Hold the fixed axle of a hub-motor wheel on its sprung arm, so that it can neither turn nor slide. The axle is 20 mm round with two flats 18 mm apart, and its lower flat lies on the arm's level top.

Take the axle's centre over the arm as datum. Four M6 screws come up through the arm, 42 mm apart along the arm and 24 mm apart along the axle, and stand 17 mm above it. A coil spring presses down on the same centre. The underside of its seat lies 30.3 mm above the arm and has a stub 8 mm across and 3 mm long.

The motor's peak torque is 12 N m. The wheel carries about 85 N, 52 mm outboard, and the spring pushes with up to 75 N. Everything swings 4.3 degrees either way in a chassis opening 72 mm along the arm and 50 mm along the axle. Indoor use; 3,000 a year.

The clamp has to pinch the flats, so its slot is 17.7 mm deep for an 18 mm axle. The axle stands 0.3 mm proud and the screws press it on the arm. The slot is 20.1 mm wide, with chamfered mouth edges.

A flat is 8.7 mm wide, so to keep it from lifting at one edge under 12 N m takes 3 x 12 / 0.0087 = 4.1 kN. Four M6 screws at 5 N m give about 4 x 4.2 = 16.7 kN.

That force bends the web over the slot, which is 12.3 mm thick and has a hole 3.5 mm deep for the spring seat's stub. The stress there is 157 N m / 870 mm³ = 180 MPa, which 6061-T6 bears. At 10 N m it would yield, so the tightening torque is part of the design.

The block is 60 x 40 x 30 mm and leaves 6 mm to the opening at each end. It is milled from flat bar: slot and tapped holes from one side, the seat's hole from the other. The threads are 22 mm deep, so no screw bottoms.

The model, in FreeCAD:

```python
"""Axle clamp, drawn upside down: its slot opens upward.

The origin is the middle of the slot's mouth, which lies 0.3 mm above the arm once fitted; x runs along the arm and y along the axle.
"""

import FreeCAD as App
import Part
from FreeCAD import Vector

AXLE_D = 20
AXLE_FLATS = 18
CLAMP_SIZE = (60, 40, 30)
CLAMP_HOLES = (42, 24)
CLAMP_PINCH = 0.3
CLAMP_TAP = 22


def grid(du, dv):
    return [(i * du / 2, j * dv / 2) for i in (-1, 1) for j in (-1, 1)]


SEAT_HOLE = (8.2, 3.5)
AXLE_SLOT = (AXLE_D + 0.1, AXLE_FLATS - CLAMP_PINCH)  # wide, deep: the axle stands proud, and is pinched against the swing arm


def make_axle_clamp():
    long, wide, high = CLAMP_SIZE
    slot_wide, slot_deep = AXLE_SLOT
    clamp = Part.makeBox(long, wide, high, Vector(-long / 2, -wide / 2, -high))
    clamp = clamp.cut(Part.makeBox(slot_wide, wide, slot_deep, Vector(-slot_wide / 2, -wide / 2, -slot_deep)))
    mouth = [
        e for e in clamp.Edges
        if abs(e.CenterOfMass.z) < 1e-4 and abs(abs(e.CenterOfMass.x) - slot_wide / 2) < 1e-4
    ]
    clamp = clamp.makeChamfer(0.5, mouth)
    holes = [Part.makeCylinder(3, CLAMP_TAP + 1, Vector(x, y, -CLAMP_TAP)) for x, y in grid(*CLAMP_HOLES)]  # tapped
    holes.append(Part.makeCylinder(SEAT_HOLE[0] / 2, SEAT_HOLE[1], Vector(0, 0, -high)))  # for the spring seat
    return clamp.cut(holes)


result = make_axle_clamp()
Part.show(result)
```
